Hold a 1.0 kg battery pack against the rear of a backpack's metal plate. The pack is 190 wide, 64 high and 46 deep, with its front on the plate. Datum: middle of the pack's bottom edge at the plate; x sideways, z up, y away from the plate, mm.

The plate offers four M4 threads at x ±112, z 12 and 42, and ends at x ±130. Self-adhesive foam pads, 3 thick and meant to work at 2, sit between pack and metal at the rear and both sides. Another piece holds the pack down from above. Two leads of 4.5 diameter leave the pack's rear face at z 58 and must stay free.

The wearer walks and bends with it, indoors. The pack must come out with a screwdriver. We build two a year.

The pack needs a floor, a rear wall and two sides. One blank of 2 mm 5052, laser-cut and bent, gives all of them without welding or tooling.

Inside, the tray is 194 mm wide and 48 deep, which leaves the foam its 2 mm at both sides and the rear. The sides turn outward into ears on the plate, with 4.5 mm holes for the M4 screws; overall it is 238 mm wide, inside the plate's 260.

The rear wall ends at z 52. The leads' underside is at 55.75, so they pass nearly 4 mm above it.

The floor is a lip bent from the rear wall. It reaches forward to 16 mm from the plate. The pack's centre lies at 23 mm, so its weight rests on the lip and it doesn't tip toward the plate. Corners between floor and sides stay open, which keeps the bends simple.

The part in CadQuery (millimetres):

```python
"""Battery tray. x and y are the brief's; z = 0 lies 176 mm above the pack's bottom edge."""

import cadquery as cq

SIDES = (-1, 1)
CLEAR = {2: 2.2, 2.5: 2.7, 3: 3.4, 4: 4.5, 5: 5.5}
SHEET = 2

BATTERY = (190, 64, 46)
BATTERY_Z = -176
FOAM_GAP = 2
TRAY_DEEP = BATTERY[2] + FOAM_GAP + SHEET
TRAY_WALL = 52
EAR = 22
TRAY_HALF = BATTERY[0] / 2 + FOAM_GAP + SHEET
TRAY_HOLES = [(a * (TRAY_HALF + 13), BATTERY_Z + z) for a in SIDES for z in (12, 42)]


def hat(half, z0, z1, deep):
    """A hat section that stands on the back plate: half and deep are its outer faces."""
    bend = 2 * SHEET
    ear_end = half - SHEET + EAR
    return (
        cq.Workplane("XY", origin=(0, 0, z0))
        .moveTo(0, deep)
        .lineTo(half - bend, deep)
        .tangentArcPoint((half, deep - bend), relative=False)
        .lineTo(half, bend)
        .tangentArcPoint((half + SHEET, SHEET), relative=False)
        .lineTo(ear_end, SHEET)
        .lineTo(ear_end, 0)
        .lineTo(half + SHEET, 0)
        .tangentArcPoint((half - SHEET, bend), relative=False)
        .lineTo(half - SHEET, deep - bend)
        .tangentArcPoint((half - bend, deep - SHEET), relative=False)
        .lineTo(0, deep - SHEET)
        .close()
        .extrude(z1 - z0)
        .mirror("YZ", union=True)
    )


floor_half, low = TRAY_HALF - 3 * SHEET, BATTERY_Z + SHEET
bend = 2 * SHEET
lip_end = TRAY_DEEP - 34

# The bottom lip, bent up from the floor
lip = (
    cq.Workplane("YZ", origin=(-floor_half, 0, 0))
    .moveTo(lip_end, low - bend)
    .lineTo(TRAY_DEEP - bend, low - bend)
    .tangentArcPoint((TRAY_DEEP, low), relative=False)
    .lineTo(TRAY_DEEP, low + SHEET)
    .lineTo(TRAY_DEEP - SHEET, low + SHEET)
    .lineTo(TRAY_DEEP - SHEET, low)
    .tangentArcPoint((TRAY_DEEP - bend, low - SHEET), relative=False)
    .lineTo(lip_end, low - SHEET)
    .close()
    .extrude(2 * floor_half)
)

holes = (
    cq.Workplane("XZ", origin=(0, SHEET, 0))
    .pushPoints(TRAY_HOLES)
    .circle(CLEAR[4] / 2)
    .extrude(SHEET)
)

tray = hat(TRAY_HALF, low, BATTERY_Z + TRAY_WALL, TRAY_DEEP).union(lip).cut(holes)

result = tray
```
